The part holds a cutting torch and lets it tilt sideways for bevels. Datum: the tilt axis, level, where it leaves the rear face of a split eye.

The eye has a 22 mm bore running 34 mm forward from the datum and is 31 mm across at its rear face. A slot 8.8 mm wide crosses its underside, centred 26.5 mm forward; its floor stops the head of an M5 cap screw at 45 degrees either way, if your part carries that screw. A mark on the left of the eye's rear face is there to read the angle by.

The torch barrel is 32 mm across and upright, its axis 38 mm behind the datum. It is smooth from 48 to 4 mm below the tilt axis. It must be gripped and released by hand.

A knock of 100 N can act on the torch tip, 101 mm below the tilt axis, along that axis. Spatter and heat from below. 3,000 a year.

Stud, scale and torch ring come as one casting, so nothing between eye and torch can work loose. A356 is gravity die-cast, with side cores for the hollows.

The stud is 21.95 mm across and 32 mm long, just short of the eye's front. The knock puts 10.1 N m on its root, about 10 MPa, so it can be hollow, which keeps the walls even for casting. An M5 thread crosses it 26.5 mm forward and holds the stop screw.

Behind the eye stands a disc of 38 mm. It shows more than 3 mm outside the eye's rim, and its ticks are there, every 5 degrees and longer every 15.

The ring lies from 43 to 17 mm below the axis, on the smooth part of the barrel. It is 42 mm outside, bored to 32 and slit at the back, with an M6 pinch screw. The lug under the screw's head reaches 16 mm out, so that a wing screw turns clear of the ring.

CAD program (build123d, mm):

```python
"""Torch clamp."""

from collections import namedtuple
from math import radians, tan
from build123d import *

RIGHT = (1, 0, 0)
LEFT = (-1, 0, 0)
BACK = (0, 1, 0)
UP = (0, 0, 1)
DOWN = (0, 0, -1)
PITCH = {3: 0.5, 4: 0.7, 5: 0.8, 6: 1, 8: 1.25, 10: 1.5}
Drilling = namedtuple("Drilling", "at along d depth tap tap_depth pitch sink reamed", defaults=(0, 0, 0, 0, False))


def tapped(at, along, size, length, pitch=None):
    """A tapped hole, drilled three pitches deeper than its thread."""
    pitch = pitch or PITCH[size]
    return Drilling(at, along, round(size - pitch + 0.01, 1), length + 3 * pitch, size, length, pitch)


SLIT_W = 1.5
SPOT_D = 10
EYE_ENDS = (-19, 15)
STUD_D = 22
EAR_D = 14
EAR_HALF = 9
BEVEL = 45
STOP_Y = -11.5
TORCH_OFFSET, TORCH_D, RING_D, RING_ENDS = 38, 32, 42, (-43, -17)
STUD_LENGTH, STUD_HOLLOW, SCALE_D, SCALE_T = 32, (13, 11, 33), 38, 6
STUD = [(STUD_D - 1, -STUD_LENGTH), (STUD_D - 0.05, 0.5 - STUD_LENGTH), (STUD_D - 0.05, 0)]
CLAMP_ARM = [(1, -8), (1, -24, 4), (17, -41, 2), (21.5, -41), (21.5, -20), (10, -20, 3), (5.5, -8)]
CLAMP_PINCH = (TORCH_OFFSET + 23, sum(RING_ENDS) / 2)
CLAMP_EAR = 16  # lifts the screw's wings clear of the ring
CLAMP_PINCH_HOLES = [Drilling((CLAMP_EAR, *CLAMP_PINCH), LEFT, 6.6, CLAMP_EAR), tapped((0, *CLAMP_PINCH), LEFT, 6, EAR_HALF + 2.5)]
STOP_HOLE = tapped((0, STOP_Y - EYE_ENDS[1], -STUD_D / 2), UP, 5, STUD_D + 2)
SCALE_TICKS = range(-BEVEL, BEVEL + 1, 5)
TICK_DEPTH = 0.25


def outline(corners, plane=Plane.XY, inset=0):
    """A polygon with rounded corners."""
    flat = [corner[:2] for corner in corners]
    clockwise = sum(a[0] * b[1] - a[1] * b[0] for a, b in zip(flat, flat[1:] + flat[:1])) < 0
    with BuildSketch(plane) as sketch:
        Polygon(*(flat[::-1] if clockwise else flat), align=None)
        for x, y, *radius in corners:
            if radius:
                fillet(sketch.vertices().sort_by_distance((x, y, 0))[0], radius[0])
        if inset:
            offset(amount=-inset, kind=Kind.INTERSECTION)
    return sketch.sketch


def half_section(outside, inside=None, plane=Plane.XY):
    """The half section of a round piece about the plane's normal; solid if it has no inside."""
    inside = inside or [(0, outside[0][1])]
    if inside[0][0] == 0:
        inside = [(0, outside[0][1]), *inside]
    if inside[-1][0] == 0:
        inside = [*inside, (0, outside[-1][1])]
    corners = list(dict.fromkeys((d / 2, z) for d, z in [*outside, *reversed(inside)]))
    return outline(corners, Plane(plane.origin, plane.x_dir, -plane.y_dir))


def turn(outside, inside=None, at=(0, 0, 0), along=UP, mode=Mode.ADD):
    """Revolves a profile about a line."""
    revolve(half_section(outside, inside, Plane(at, z_dir=along)), Axis(at, along), mode=mode)


def straight(d, start, end):
    return [(d, start), (d, end)]


def crowned(d, start, end, flat=()):
    """A cast barrel that lies in the parting: its ends slope for draft, but for those that are faced."""
    low, high = [0 if z in flat else d / 2 * tan(radians(3)) for z in (start, end)]
    return [(0, start), (d - 2, start + low), (d, start + low + 1), (d, end - high - 1), (d - 2, end - high), (0, end)]


def drill(*holes):
    """Drilled holes with their points; threads are plain, at the major diameter."""
    cuts = []
    for hole in holes:
        if hole.tap:
            mouth = [(hole.tap, -0.5), (hole.tap, hole.tap_depth), (hole.d, hole.tap_depth)]
        elif hole.sink:
            mouth = [(hole.sink, 0), (hole.d, (hole.sink - hole.d) / 2)]
        else:
            mouth = [(hole.d, -0.5)]
        section = half_section([*mouth, (hole.d, hole.depth), (0, hole.depth + 0.3 * hole.d)], plane=Plane(hole.at, z_dir=hole.along))
        cuts.append(Solid.revolve(section.face(), 360, Axis(hole.at, hole.along)))
    add(cuts, mode=Mode.SUBTRACT)


def bore(at, along, d, depth, lead_in=0.5):
    """A flat-bottomed bore with a lead-in."""
    mouth = [(d + 2 * lead_in + 2, -1), (d, lead_in)] if lead_in else [(d, -1)]
    turn([*mouth, (d, depth)], at=at, along=along, mode=Mode.SUBTRACT)


def spot_face(hole, d=SPOT_D):
    turn(straight(d, -8, 0), at=hole.at, along=hole.along, mode=Mode.SUBTRACT)


def cut_box(xs, ys, zs):
    with Locations(tuple(sum(span) / 2 for span in (xs, ys, zs))):
        Box(*(abs(b - a) for a, b in (xs, ys, zs)), mode=Mode.SUBTRACT)


def add_ears(d, left, right, y, z):
    """The two lugs of a pinch screw that lies along x, with its head on the right."""
    turn([(d, -left), (d + 2 * right * tan(radians(2)), 0), (d, right)], at=(0, y, z), along=RIGHT)


def cut_tick(frame, start, end, depth):
    """A vee along the frame's x, in a face that looks toward its -y."""
    vee = outline([(depth, 0), (-depth, 2 * depth), (-depth, -2 * depth)], Plane(frame * Plane.YZ.offset(start).location))
    extrude(vee, end - start + 0.5, mode=Mode.SUBTRACT)


def clamp_blank(stud=STUD):
    with BuildPart() as clamp:
        turn([*stud, (SCALE_D, 0), (SCALE_D, SCALE_T - 2), (2, SCALE_T)], along=BACK)
        for side in (-1, 1):
            extrude(outline(CLAMP_ARM, Plane.YZ), side * 7, taper=2)
        turn(crowned(RING_D, *RING_ENDS, RING_ENDS), at=(0, TORCH_OFFSET, 0))
        add_ears(EAR_D, EAR_HALF, CLAMP_EAR, *CLAMP_PINCH)
    return clamp.part


def scale_ticks():
    """The bevel scale on the left of the disc: each tick's frame, and the radius at which it starts."""
    return [(Rot(0, 180 + angle, 0), SCALE_D / 2 - (4 if angle % 15 == 0 else 2)) for angle in SCALE_TICKS]


with BuildPart() as clamp:
    add(clamp_blank())
    turn([(STUD_HOLLOW[0], 0), STUD_HOLLOW[1:]], at=(0, -STUD_LENGTH, 0), along=BACK, mode=Mode.SUBTRACT)
    bore((0, TORCH_OFFSET, RING_ENDS[1]), DOWN, TORCH_D, RING_ENDS[1] - RING_ENDS[0])
    cut_box((-SLIT_W / 2, SLIT_W / 2), (TORCH_OFFSET, TORCH_OFFSET + RING_D), RING_ENDS)
    spot_face(CLAMP_PINCH_HOLES[0], 12)
    drill(*CLAMP_PINCH_HOLES, STOP_HOLE)
    for frame, start in scale_ticks():
        cut_tick(frame, start, SCALE_D / 2, TICK_DEPTH)

result = clamp.part
```
